The front of a beach rover's electronics box is 208 mm wide and 113 mm high, between side walls that slant back. Sizes run from the centreline, the deck and the front face. The deck takes M5 screws at 64 mm to each side, 13 mm back. The side walls bring M3 screws at 93 mm to each side, 48 and 92 mm up, to a plane 9 mm back. The lid's underside is 109.9 mm up, on 3 mm foam squeezed to 2 mm, with screws at 0 and 78 mm to each side, 13.5 mm back. An ultrasonic sensor has two 16 mm cans, 12 mm long, 26 mm apart and 24 mm up; its board has screw holes 20.5 mm to each side, 8.25 mm above and below the cans' middle. A camera housing with 2 mm walls needs an 82 x 30 mm window, 73 mm up, and M3 threads 48 mm to each side, 10 mm back. Sun and blown sand; 20 a year.

Everything but the outer face carries something, so I print the panel in ASA on that face, with all bosses growing upward from it. The wall is 2.5 mm.

A 3 mm foot behind the wall takes the deck's screws. Above it a ledge, 6 mm wide, carries the lid's gasket. The ledge's edge is notched over the two foot screws, since their heads would catch on it otherwise.

Three posts rise 2 mm above the ledge and stop the lid there, which sets the foam's squeeze. The camera housing's rim gets a recess 0.8 mm deep round the window. The sensor's board screws to two ribs, which leave its cans 0.5 mm proud in 16.5 mm holes. The gap of 0.25 mm round each can would let fine sand in, so I close it from inside with a bead of neutral silicone, as I do the joints with the camera housing, the side walls and the deck. Each can lies partly in its rib, so there the bead runs along the rib's edges to the board. To change the sensor, the bead has to be cut. M3 threads are heat-set inserts.

The part in build123d (millimetres):

```python
"""Front panel, in the rover's coordinates: x to its left, y rearward with the outer face at 2, z up from the ground with the deck's top at 142."""

import math
from build123d import *

PROFILE = 30
FRAME_W = 270
RAIL_Z = 110
RAIL_TOP = RAIL_Z + PROFILE
SIDE_X = FRAME_W / 2
FRONT_SLOT_Y = PROFILE / 2
M5 = 5.5
M5_HEAD = 10.5
INSERT_D = 4
INSERT_HOLE = 6.5
SMALL_PILOT = 1.35
PILOT_DEEP = 6
LEAD_IN = 0.4
GASKET_T = 3
GASKET_SQUEEZE = 1
DECK_T = 2
BOX_Z, BOX_TOP, WALL = RAIL_TOP + DECK_T, 255, 2.5
BOX_FRONT = 2
FRONT_HALF = 104
CHAMFER_Y = 60
SEAM = 0.2
CHAMFER = math.atan2(SIDE_X - FRONT_HALF, CHAMFER_Y - BOX_FRONT)
LEDGE_W = 6
LEDGE_T = 2
LID_T = 3.1
LID_POST, SHELF = (4, 4.5), 3.5  # a post's reach and half width, and the shelf round it
LID_Z = BOX_TOP - LID_T
LEDGE_Z = LID_Z - GASKET_T + GASKET_SQUEEZE
LID_FRONT_X = 78
LID_SCREW_IN = 11
FOOT_T = 3
FRONT_FOOT_X = 64
TAB_X = 93
TAB_Y = 11
TAB_ZS = (190, 234)
WINDOW_W, WINDOW_H, WINDOW_Z = 82, 30, 215
CUP_FLOOR, CUP_WALL, CUP_SINK, CUP_SCREW_X, CUP_EAR = 22, 2, 0.8, 48, 12
RANGER_Z = 166
CAN_PITCH = 26
SONAR_D = 16
SONAR_L = 12
RANGER_HOLES = [(-20.5, 8.25), (20.5, -8.25)]
FRONT_PROUD = 0.5
SIDE_PROUD = 3.5
CUT, FOOT = Mode.SUBTRACT, (Align.CENTER, Align.CENTER, Align.MIN)
LEFT = (1, 0, 0)
REAR = (0, 1, 0)
FRONT = (0, -1, 0)
UP = (0, 0, 1)
DOWN = (0, 0, -1)
SIDES = (1, -1)


def block(x, y, z, mode=Mode.ADD):
    """A box between two x, two y and two z."""
    with Locations(tuple((a + b) / 2 for a, b in (x, y, z))):
        Box(*(abs(b - a) for a, b in (x, y, z)), mode=mode)


def peg(at, way, d, length, mode=Mode.ADD):
    with Locations(Plane(origin=at, z_dir=way)):
        Cylinder(d / 2, length, align=FOOT, mode=mode)


def bore(at, way, d, depth, lead_in=LEAD_IN):
    """A hole with a lead-in at its mouth."""
    peg(at, way, d, depth, CUT)
    with Locations(Plane(origin=at, z_dir=way)):
        Cone(d / 2 + lead_in, d / 2, lead_in, align=FOOT, mode=CUT)


def outline(points, plane=Plane.XY):
    return plane * Face(Wire.make_polygon([(*p, 0) for p in points]))


def mirrored(points):
    """A half outline and its image in x = 0."""
    return [*points, *[(-x, y) for x, y in reversed(points)]]


FRONT_FEET = [(s * FRONT_FOOT_X, FRONT_SLOT_Y) for s in SIDES]


def chamfer_x(y, inset=0):
    """x of the box's slanted corner at y, inset from its outer face."""
    return FRONT_HALF + (y - BOX_FRONT) * math.tan(CHAMFER) - inset / math.cos(CHAMFER)


def ranger_plane(s):
    """The front of a ranger's board: z looks outward, y up. s: 0 ahead, 1 left, -1 right."""
    if not s:
        return Plane((0, BOX_FRONT + SONAR_L - FRONT_PROUD, RANGER_Z), LEFT, FRONT)
    middle = Vector(s * (FRONT_HALF + SIDE_X) / 2, (BOX_FRONT + CHAMFER_Y) / 2, RANGER_Z)
    way = Vector(s * math.cos(CHAMFER), -math.sin(CHAMFER), 0)
    return Plane(middle - way * (SONAR_L - SIDE_PROUD), Vector(UP).cross(way), way)


def ranger_seat(plane, deep, down):
    """Two ribs for a ranger's board, and the holes for its cans."""
    for s in SIDES:
        extrude(outline([(s * 17, -down), (s * 23.5, -down), (s * 23.5, 11.5), (s * 17, 11.5)], plane), deep, dir=plane.z_dir)
        bore(plane.from_local_coords((s * CAN_PITCH / 2, 0, 0)), plane.z_dir, SONAR_D + 0.5, SONAR_L + 1)  # a bead of silicone closes the gap round the can
    for x, y in RANGER_HOLES:
        peg(plane.from_local_coords((x, y, 0)), plane.z_dir, SMALL_PILOT, PILOT_DEEP, CUT)


LID_FRONT = [(k * LID_FRONT_X, BOX_FRONT + WALL + LID_SCREW_IN) for k in (-1, 0, 1)]


def lid_post(at, inward, back=LID_SCREW_IN, gusset=0):
    """The lid is screwed down on it, which sets the gasket's squeeze; the gasket lies all round it on a shelf. back: from the screw to the wall."""
    (tip, half), plane, under = LID_POST, Plane((*at, 0), inward, Vector(inward).cross(Vector(UP))), LEDGE_Z - LEDGE_T
    section = [(-back, LID_Z - 9 - gusset), (tip, LID_Z - 9), (tip, LID_Z), (-3.4, LID_Z), (LEDGE_W - LID_SCREW_IN, LEDGE_Z), (-back, LEDGE_Z)]
    extrude(outline(section, plane), half, both=True)
    extrude(outline([(-back, under), (tip + SHELF, under), (tip + SHELF, LEDGE_Z), (-back, LEDGE_Z)], plane), half + SHELF, both=True)
    bore((*at, LID_Z), DOWN, INSERT_D, INSERT_HOLE)


back = BOX_FRONT + WALL
with BuildPart() as panel:
    extrude(outline(mirrored([(FRONT_HALF, BOX_FRONT), (chamfer_x(back - 0.6), back - 0.6), (chamfer_x(back - 0.6), back)]), Plane.XY.offset(BOX_Z)), BOX_TOP - BOX_Z, dir=UP)
    block((-FRONT_FOOT_X - 12, FRONT_FOOT_X + 12), (back, FRONT_SLOT_Y + 9), (BOX_Z, BOX_Z + FOOT_T))
    for x, y in FRONT_FEET:
        peg((x, y, BOX_Z), UP, M5, FOOT_T, CUT)
    half = FRONT_HALF - 3 - SEAM
    block((-half, half), (back, back + LEDGE_W), (LEDGE_Z - LEDGE_T, LEDGE_Z))
    for at in LID_FRONT:
        lid_post(at, REAR)
    for x, y in FRONT_FEET:
        peg((x, y, LEDGE_Z), DOWN, M5_HEAD, LEDGE_T, CUT)  # the foot screws' way down
    ranger_seat(ranger_plane(0), SONAR_L - FRONT_PROUD - 1, 11.5)
    block((-WINDOW_W / 2, WINDOW_W / 2), (BOX_FRONT, back), (WINDOW_Z - WINDOW_H / 2, WINDOW_Z + WINDOW_H / 2), CUT)
    seat_w, seat_h = WINDOW_W / 2 + CUP_WALL + 0.3, WINDOW_H / 2 + CUP_WALL + 0.3
    block((-seat_w, seat_w), (back - CUP_SINK, back), (WINDOW_Z - seat_h, WINDOW_Z + seat_h), CUT)
    for s in SIDES:
        for x, y, z in (CUP_SCREW_X, CUP_FLOOR + CUP_WALL - CUP_EAR, WINDOW_Z), *[(TAB_X, TAB_Y, z) for z in TAB_ZS]:
            peg((s * x, back, z), REAR, 8.5, y - back)
            bore((s * x, y, z), FRONT, INSERT_D, INSERT_HOLE)

result = panel.part
```
